Track tension on a small crawler is set by sliding each idler's axle along slots in its beam. This part joins one end of the axle to its adjusting rod.

Datum: axle axis, on the beam's outer face.

- An M12 axle bolt with a 24 mm washer clamps the part on the beam.
- The M10 rod runs parallel to the face, 18 mm off it, toward the middle of the beam. Its end is welded to this part 30 mm from the axle.
- The beam's flat face is 62 mm high here.
- Setting load, with the bolt slack: 0.5 kN along the rod. In work up to 1.8 kN acts here, and the tightened bolt holds it by friction.
- Mud, water and stones.
- 3,200 a year are needed.

An angle does both jobs: a flat foot under the bolt and a tab that faces the rod. I cut it from 4 mm S235 and fold it once.

The foot is 32 mm wide, more than the washer, with a 13 mm hole for the M12 bolt. The tab's outer face is 30 mm from the hole, and it rises 29 mm, which leaves 6 mm above the rod for the weld.

The rod pushes 16 mm above the middle of the foot. The foot is weakest across the hole, where 32 − 13 = 19 mm are left. With the full lever taken there, to be on the safe side, the setting load bends it by 500 × 16 / (19 × 4² / 6) = 158 MPa, which S235 bears. It would yield at about 0.74 kN, so it cannot carry the working pull if the axle bolt is left loose. That is acceptable, because the bolt has to be tight in any case. Blackening follows when the rod is welded on.

CAD program (build123d, mm):

```python
"""Tension block. Lies under the axle bolt; the rod is welded to its tab."""

from math import dist
from build123d import *

PLATE = 4
CLEAR = {3: 3.4, 4: 4.5, 5: 5.5, 6: 6.6, 8: 9, 10: 11, 12: 13}
LUG_SIZE = 34
BLOCK_TAB = 30


def outline(*path, on=Plane.XY):
    """A face through corners (u, v) or (u, v, radius). A number between two corners bows that side to its radius."""
    corners = [p for p in path if isinstance(p, tuple)]
    with BuildSketch() as sketch:
        with BuildLine():
            start, bow = corners[0], None
            for step in (*path[1:], corners[0]):
                if not isinstance(step, tuple):
                    bow = step
                    continue
                RadiusArc(start[:2], step[:2], bow) if bow else Line(start[:2], step[:2])
                start, bow = step, None
        make_face()
        for radius in sorted({c[2] for c in corners if len(c) == 3 and c[2]}):
            fillet([v for v in sketch.vertices() if any(c[2:] == (radius,) and dist(c[:2], (v.X, v.Y)) < 1e-4 for c in corners)], radius)
    face = sketch.face()
    return on * (face if face.normal_at().Z > 0 else -face)


def folded(t, *path, on=Plane.XY):
    """The section of a bent sheet that lies to the left of path. A third number is that bend's inside radius."""
    points = [Vector(*p[:2]) for p in path]
    ways = [(b - a).normalized() for a, b in zip(points, points[1:])]
    near, far = [], []
    for k, p in enumerate(points):
        a, b = ways[max(k - 1, 0)], ways[min(k, len(ways) - 1)]
        q = p + Vector(-a.Y - b.Y, a.X + b.X) * (t / (1 + a.dot(b)))
        r, turn = (*path[k], t)[2], a.cross(b).Z
        radii = (0, 0) if abs(turn) < 1e-9 else (r + t, r) if turn > 0 else (r, r + t)
        near.append((p.X, p.Y, radii[0]))
        far.append((q.X, q.Y, radii[1]))
    return outline(*near, *far[::-1], on=on)


def bore_through(places, d, depth):
    """Holes of diameter d along the z axis of each place, depth to either side."""
    with Locations(*places):
        Cylinder(d / 2, 2 * depth, mode=Mode.SUBTRACT)


with BuildPart() as block:
    extrude(folded(PLATE, (-LUG_SIZE / 2, 0), (BLOCK_TAB, 0), (BLOCK_TAB, 29), on=Plane.XZ), amount=LUG_SIZE / 2 - 1, both=True)
    bore_through([(0, 0, 0)], CLEAR[12], PLATE)

result = block.part
```
